- Top of a bench chiller, where liquid is poured in and spilled. Spills must run off outside the cabinet.
- Datum: middle of the deck's underside; x sideways, y forward, in mm.
- Side walls: 212 over their outer faces, corner radius 12; M3 threads at y ±180, 8.5 below the datum.
- End panels: outer faces y ±245.2, top edges 5 below the datum.
- Tank below: inside x ±63.5, y -109.5 to 169.5, sealed to the deck by foam tape. Filling and wiping need at least 100 × 70.
- Lid: its locator, 118.4 × 78.4, drops in at y -66.
- Two hose ports, M16, at x ±44, y -146. A 100 N hose pull acts 62 above the deck, 6.2 N·m each. A plate 124 × 30 × 2 joined underneath shares it.
- Water, glycol, ethanol; wiped often.
- Yearly need: 1,000.

Liquid is spilled here, so the top should have no seam and nothing to rust. It is 1 mm 304, drawn as a shallow pan 14 mm high and polished.

- **Drawn, not folded.** Folded corners would need welding and grinding, 4,000 of them a year. Drawn ones are closed, and their 12.1 mm inner radius follows the walls.
- **Rim.** It reaches 13 mm below the underside and so laps the end panels by 8 mm; water drips off outside them. It has 0.1 mm of play at each side wall, where the screws pull it in, and 0.8 mm at the end panels.
- **Opening.** At 120 × 80 mm it exceeds the size asked and leaves the lid's locator 0.8 mm all round. Its edges lie at least 3.5 mm inside the tank's walls, so drips fall into the tank.
- **Holes.** The ports get 16.5 mm. Four 4 mm screw holes in the rim are pierced after drawing, which would otherwise shift them.

CAD program (FreeCAD, mm):

```python
"""Deck."""

import FreeCAD as App
import Part
from FreeCAD import Vector

X = Vector(1, 0, 0)
Z = Vector(0, 0, 1)
BOTH = (-1, 1)
WIDTH, DEPTH, HEIGHT, CORNER_R = 212, 488, 559, 12
SHEET = 1.2
STAINLESS = 1
CLEAR, HOLE_PLAY, BEND_PLAY = {3: 4, 4: 5}, 0.5, 0.8  # room for two bends of +-0.3 and their paint
SIDE_X = WIDTH / 2
TOP_Z = HEIGHT - STAINLESS
RIM_H, RIM_R, RIM_PLAY, RIM_SCREW_Y, RIM_SCREW_Z = 14, 2, 0.1, 180, 549.5
LID_Y = -66
LID_R = 4
OPENING = (120, 80)
PORT_X = 44
PORT_Y = -146
PORT_THREAD = 16


def rounded_box(width, depth, height, r, y, z):
    """A box with round upright edges, centred on x = 0 and y; its floor is at z."""
    box = Part.makeBox(width, depth, height, Vector(-width / 2, y - depth / 2, z))
    return box.makeFillet(r, [e for e in box.Edges if e.BoundBox.ZLength > height / 2])


def pierce(shape, points, way, d, t=SHEET):
    """Holes that enter a sheet at the points."""
    return shape.cut([Part.makeCylinder(d / 2, t + 1, p, way) for p in points])


def deck_form(skin, depth):
    """The room inside the deck, grown by a skin; its ceiling is at z = 0. The sides are set to its width."""
    grown = RIM_PLAY + skin
    form = rounded_box(
        WIDTH + 2 * grown, DEPTH + 2 * (SHEET + BEND_PLAY + skin), depth, CORNER_R + grown, 0, skin - depth
    )
    return form.makeFillet(RIM_R + skin, [e for e in form.Edges if e.CenterOfMass.z > skin - 0.01])


deck = deck_form(STAINLESS, RIM_H).cut(deck_form(0, RIM_H))
deck = deck.cut(rounded_box(*OPENING, 3 * STAINLESS, LID_R / 2, LID_Y, -STAINLESS))
for i in BOTH:
    deck = pierce(deck, [Vector(i * PORT_X, PORT_Y, 0)], Z, PORT_THREAD + HOLE_PLAY)
    deck = pierce(deck, [Vector(i * SIDE_X, j * RIM_SCREW_Y, RIM_SCREW_Z - TOP_Z) for j in BOTH], X * i, CLEAR[3])

result = deck
Part.show(result)
```
